This piece closes the rear of the gearbox that rolls the robot's forearm, and carries its motor. Datum: the elbow's shoulder, Z forward on the roll axis. The elbow's bore is 284 across and 50 deep; fourteen M12 threads lie on a 250 circle. The reducer has 16 holes on that circle, 22.5° apart from 11.25° above level, a face at Z 63 and a spigot of 222 that enters 5. The elbow's threads face all of these holes but the top two. The motor bolts on from behind, 79.5 above the axis: flange 110 square, pilot 80 x 2.5, four M8 on 125. Its pinion, 42 across, meets a gear 123 across between Z 22 and 40. A tube of 38.08 is pressed in on the axis, 20 long. Oil plugs M16x1.5 belong at Z 33, 45° above and below the far side. Peak torque is 3400 N m. Keep it under 8 kg, since it hangs at the elbow. Make 300 yearly.

Mass decides the material: this shape weighs about 6 kg in aluminium and 18 in steel. It is turned from a slice of 6061-T6, because nearly every fit is round and on one axis; only the motor's pilot and the pinion's hole are milled.

The result is a cup. Its 20 mm floor gives the tube its full grip and takes the motor's threads. The gear room is 206 across, since the pinion reaches 79.5 + 21 = 100.5 from the axis, which leaves 2.5. A register of 222, 8 deep, centres the reducer. Outside, 283.86 slides into the elbow.

Fourteen bolts pass through the seat into the elbow. The top two would run into the motor's flange, so they end in threads 23 deep in the seat itself. The oil ports run in between neighbouring bolts.

The part in OpenSCAD (millimetres):

```openscad
// A4 motor seat.

$fn = 96;
eps = 0.2;

LEAD = 1;  // lead-in of seats and spigots

// Screws: thread, pitch, tap drill
M8 = [8, 1.25, 6.8];
M12 = [12, 1.75, 10.2];
M12_CLEAR = 13.5;
PORT_D = 16;  // for a screw plug M16x1.5, DIN 906 or DIN 908

// AC servo motor
MOTOR_PILOT = 80;
MOTOR_CIRCLE = 125;

// Two-stage cycloidal reducer
REDUCER_FLANGE = 274;
REDUCER_BODY = 222;
CASE_CIRCLE = 250;
CASE_ANGLES = [for (k = [0:15]) 11.25 + k * 360 / 16];

WRIST_MODULE = 1.5;
PINION_TEETH = 26;
A4_TEETH = 80;
A4_REACH = WRIST_MODULE * (PINION_TEETH + A4_TEETH) / 2;
NOSE_X = 322;
A4_SEAT_X = 272;
A4_FLANGE_X = 335;
A4_SEAT_D = 284;
A4_SEAT_PILOT = A4_SEAT_D - 0.14;  // in a milled bore
A4_PORT_X = 305;
A4_PORT_ANGLES = [-45, 45];  // filler and drain, on the far side
A4_LONG_ANGLES = [for (a = CASE_ANGLES) if (CASE_CIRCLE / 2 * sin(a) < 115) a];  // two bolts stop short of the motor
A4_SHORT_ANGLES = [for (a = CASE_ANGLES) if (CASE_CIRCLE / 2 * sin(a) >= 115) a];
A4_SEAT_LENGTH = A4_FLANGE_X - A4_SEAT_X;
GEAR_WALL = 20;
PINION_HOLE = 44;
TUBE_SEAT = 38;

// Diameter, z, chamfer
A4_SEAT = [
    [TUBE_SEAT, 0, 1],
    [A4_SEAT_PILOT, 0, 1],
    [A4_SEAT_PILOT, NOSE_X - A4_SEAT_X, 1],
    [REDUCER_FLANGE, NOSE_X - A4_SEAT_X, 0],
    [REDUCER_FLANGE, A4_SEAT_LENGTH, 1],
    [REDUCER_BODY, A4_SEAT_LENGTH, 1],
    [REDUCER_BODY, A4_SEAT_LENGTH - 8, 0],
    [206, A4_SEAT_LENGTH - 8, 0],
    [206, GEAR_WALL, 0],
    [TUBE_SEAT, GEAR_WALL, 0.5]
];

function toward(p, q, size) = p + (q - p) / norm(q - p) * size;

// The (radius, z) points of a turned profile, with its chamfers.
function corners(profile) =
    let (points = [for (p = profile) [p[0] / 2, p[1]]], n = len(points))
    [for (k = [0:n - 1])
        let (p = points[k], size = profile[k][2])
        each size > 0
            ? [toward(p, points[(k + n - 1) % n], size), toward(p, points[(k + 1) % n], size)]
            : [p]];

// A machined round recess with a lead-in, down from z = 0.
module recess(d, depth) {
    rotate_extrude($fn = 180)
        polygon([[0, eps], [d / 2 + LEAD, eps], [d / 2 + LEAD, 0],
                 [d / 2, -LEAD], [d / 2, -depth], [0, -depth]]);
}

// A blind thread, down from z = 0. It is drilled three pitches deeper.
module tapped(m, depth) {
    drilled = depth + 3 * m[1];
    translate([0, 0, -depth])
        cylinder(d = m[0], h = depth + eps);
    translate([0, 0, -drilled])
        cylinder(d = m[2], h = drilled + eps);
}

module motor_cuts() {
    recess(MOTOR_PILOT, 4);
    translate([0, 0, -4])
        recess(PINION_HOLE, GEAR_WALL - 3);
    for (a = [45:90:315])
        rotate([0, 0, a])
            translate([MOTOR_CIRCLE / 2, 0, 0])
                tapped(M8, 12);
}

module case_holes() {
    for (a = A4_LONG_ANGLES)
        rotate([0, 0, a])
            translate([CASE_CIRCLE / 2, 0, -eps])
                cylinder(d = M12_CLEAR, h = A4_SEAT_LENGTH + 2 * eps);
    for (a = A4_SHORT_ANGLES)
        rotate([0, 0, a])
            translate([CASE_CIRCLE / 2, 0, A4_SEAT_LENGTH])
                tapped(M12, 23);
}

module ports() {
    depth = 40;
    for (a = A4_PORT_ANGLES)
        rotate([0, 0, a])
            translate([A4_SEAT_D / 2 - depth - eps, 0, A4_PORT_X - A4_SEAT_X])
                rotate([0, 90, 0])
                    cylinder(d = PORT_D, h = depth + 2 * eps);
}

difference() {
    rotate_extrude($fn = 360)
        polygon(corners(A4_SEAT));
    translate([0, A4_REACH, 0])
        rotate([180, 0, 0])
            motor_cuts();
    case_holes();
    ports();
}
```
